A drone's nose electronics sit on a 3 mm aluminium deck, 184 mm wide at its root, that juts 132 mm forward from under a 60 mm high frame beam. The rotor blades pass at up to 107 Hz, and the deck must not shake in time with them. Two supports are wanted, each centred 59 mm to one side of the middle. From the corner where the beam's front face meets the deck's top, the beam has an M4 threaded insert 29.5 mm up, and the deck has 4.5 mm holes 22 and 62 mm forward. A circuit board and, on one side, a mast leave each support the room from 53 to 75 mm off the middle, and a pillar stands 103 mm forward. Just ahead of the beam, the rear wall of the nose's plastic cover comes down to 34 mm above the deck. Make 600 a year.

Stiffness in the upright direction is what counts, so this is a plate on edge. Beside the first deck screw it is 8 mm thick and 21.5 mm high, with a second moment of area of about 6,600 mm⁴; the deck's own is 414 mm⁴. Whether the nose then clears 107 Hz is to be tested.

It is cut by laser from 5052-H32 and needs no bending. The 8 mm thickness leaves 2 mm on each side of an M4 thread, so both deck screws go straight into the lower edge. It runs 92 mm forward, short of the pillar, and its height falls toward the tip, where the bending moment is least.

At the beam a 6 mm thick upstand rises to 33.8 mm and takes the screw into the insert. That is only 0.2 mm under the cover, so its height may err downward alone, by 0.3 mm at most. Jig drilling, tumbling and black anodising finish it.

CAD program (CadQuery, mm):

```python
"""Nose gusset, drawn lying on its side.

The origin is the corner between the beam's front face and the deck's top. x runs forward, y up and z across the thickness.
"""

import cadquery as cq

PITCH = {3: 0.5, 4: 0.7, 5: 0.8, 6: 1.0, 8: 1.25}  # ISO 261 coarse threads
CLEAR = {3: 3.4, 4: 4.5, 5: 5.5, 6: 6.6, 8: 8.4}  # ISO 273 clearance holes
GUSSET_T = 8
GUSSET_BOLT_Z = 29.5
GUSSET_BOLTS = (22, 62)
GUSSET_OUTLINE = [(0, 0), (92, 0), (92, 7, 3), (66, 14.5, 20), (6, 24, 1), (6, 33.8), (0, 33.8)]


def tapped(body, plane, d, depth, mouths):
    """Blind threads, with the core drilled three pitches deeper."""
    return (
        body.copyWorkplane(plane)
        .pushPoints(mouths)
        .circle(d / 2)
        .cutBlind(-depth)
        .copyWorkplane(plane)
        .pushPoints(mouths)
        .circle(round(d - PITCH[d], 1) / 2)
        .cutBlind(-(depth + 3 * PITCH[d]))
    )


def make_nose_gusset():
    gusset = cq.Workplane("XY").polyline([p[:2] for p in GUSSET_OUTLINE]).close().extrude(GUSSET_T)
    for x, y, r in [p for p in GUSSET_OUTLINE if len(p) > 2]:
        gusset = gusset.edges(cq.selectors.NearestToPointSelector((x, y, GUSSET_T / 2))).fillet(r)

    gusset = gusset.cut(
        cq.Workplane("YZ", origin=(0, GUSSET_BOLT_Z, GUSSET_T / 2))
        .circle(CLEAR[4] / 2)
        .extrude(GUSSET_OUTLINE[-2][0])
    )
    underside = cq.Workplane("XZ", origin=(0, 0, GUSSET_T / 2))
    return tapped(gusset, underside, 4, 9, [(x, 0) for x in GUSSET_BOLTS])


result = make_nose_gusset()
```
